A rover's drive motors hang on an upright wall inside its frame, with their chains on the far side. That wall also holds the inboard bearings of two axles. 50 walls a year are needed.

Positions are from the wall's centre, in mm:
- End plates, 3.04 thick, at ±204.96 along; top plate of the same thickness 25.4 above; floor 25.4 below.
- Bearings 28.575 outside, flange on the inboard face, at ±178 on the middle line, up to 1,300 N each, in line with another wall outboard.
- Motor shafts, 8 across, at ±97.2 on the middle line. Each motor has four M4 screws on a 35 circle, one pair level and one pair upright. Its 25 mm boss stays inside a separate spacer.
- Each motor must move at least 5 along the wall to tension its chain, and then hold 506 N of chain pull.
- A lead bundle in a grommet for a 20 mm hole crosses at the centre.

Chain tension decides the shape. Each motor gets five parallel slots along the wall: one 9 mm wide for the shaft and four 4.5 mm wide for the screws, all with 7 mm of travel. The motor slides, and no idler is needed. Four M4 screws at about 2 kN each, with friction 0.15, hold 1,200 N against the 506 N pull.

Because the boss stays in its spacer, the middle slot only has to pass the shaft. That leaves 3.75 mm of metal between it and the level screw slots.

The blank is laser-cut from 3.04 mm 5052-H32, which makes slots as easily as holes. Tabs on the ends and along the top locate it for welding. The bearing seats are bored to 28.59 mm after welding, through those of the outboard wall, so that both share one axis. Their 0.3 mm lead-in is on the inboard face, where the bearings enter. A 20 mm hole at the centre takes the grommet.

The part in CadQuery (millimetres):

```python
"""Inner rail."""

import cadquery as cq

WHEELBASE = 356
PLATE = 3.04
M4_CLEAR = 4.5
GROMMET_HOLE = 20
FRAME_L = 416
RAIL_H = 50.8
RAIL_L = FRAME_L - 2 * PLATE
TAB = 20
RAIL_TABS = (-110, 0, 110)
MOTOR_PCD = 35
TENSION, SHAFT_SLOT = 7, 9  # travel of the motor, and width of the slot for its shaft
CENTRES = 80.8  # motor to axle, with the chain taut
MOTOR_Y = WHEELBASE / 2 - CENTRES
SEAT_D, SEAT_LEAD = 28.59, 0.3  # H7 on the bearing's outer ring


def rail_blank():
    """Outline of a rail with its tabs and bearing seats."""
    return (
        cq.Sketch()
        .rect(RAIL_L, RAIL_H)
        .rect(FRAME_L, TAB)
        .push([(x, RAIL_H / 2) for x in RAIL_TABS])
        .rect(TAB, 2 * PLATE)
        .reset()
        .push([(-WHEELBASE / 2, 0), (WHEELBASE / 2, 0)])
        .circle(SEAT_D / 2, mode="s")
        .reset()
        .clean()
    )


motors = [(-MOTOR_Y, 0), (MOTOR_Y, 0)]
r = MOTOR_PCD / 2
motor_screws = [(x + dx, y + dy) for x, y in motors for dx, dy in ((r, 0), (0, r), (-r, 0), (0, -r))]

rail = cq.Workplane("XY").placeSketch(rail_blank()).extrude(PLATE)
rail = rail.faces("<Z").edges("%CIRCLE").chamfer(SEAT_LEAD)

cutouts = (
    cq.Workplane("XY")
    .pushPoints(motors)
    .slot2D(TENSION + SHAFT_SLOT, SHAFT_SLOT)
    .pushPoints(motor_screws)
    .slot2D(TENSION + M4_CLEAR, M4_CLEAR)  # the motor slides to tension its chain
    .pushPoints([(0, 0)])
    .circle(GROMMET_HOLE / 2)
    .extrude(PLATE)
)

result = rail.cut(cutouts)
```
